Three memory chips in a row give their heat to a metal plate above them, and this part fills the gap between.

- Each chip is 14 x 12 mm and gives off 2 W. The row has a 14 mm pitch along the 12 mm sides, so it is 40 mm long.
- The plate's flat face over the row is 14 x 42 mm, nominally 0.8 mm above the chips.
- The gap varies by about a tenth of a millimetre; contact must hold throughout.
- No more than 5 K across the gap.
- The chips stand on solder balls, so the lasting force should stay under 10 N for the row.
- It must stay on the plate while that is turned over and fitted.
- Four per card, 120,000 a year.

A soft filler is needed, since the gap varies and the solder balls can't take much force. Ceramic-filled silicone putty relaxes to about 7 kPa, which over 14 x 42 mm is 4 N. Its own tack holds it to the plate.

Thickness is the main choice. At 1 mm it is squeezed by 20% in the nominal gap, and it still touches both faces if the gap opens to 0.9 mm.

At 5 W/mK, 6 W through three chips of 168 mm² drops 6 x 0.0008 / (5 x 0.000504) = 1.9 K, so a costlier filler would gain little.

One strip covers all three chips, with 1 mm to spare at each end, and saves placing three small pieces. The outline is a plain rectangle with 1 mm corners, die cut from stock sheet.

CAD program (CadQuery, mm):

```python
"""Long gap pad."""

import cadquery as cq

MEMORY = (14, 12)
MEMORY_PITCH = 14
BANKS = [(0, 3), (180, 3), (90, 2)]  # the card's rows of memory chips: direction from the card's main chip in degrees, number of chips; this pad serves the rows of three
PAD_T = 1


def strip(width, length, thickness):
    return (
        cq.Workplane("XY")
        .rect(width, length)
        .extrude(thickness)
        .edges("|Z")
        .fillet(1)
    )


result = strip(MEMORY[0], BANKS[0][1] * MEMORY_PITCH, PAD_T)
```
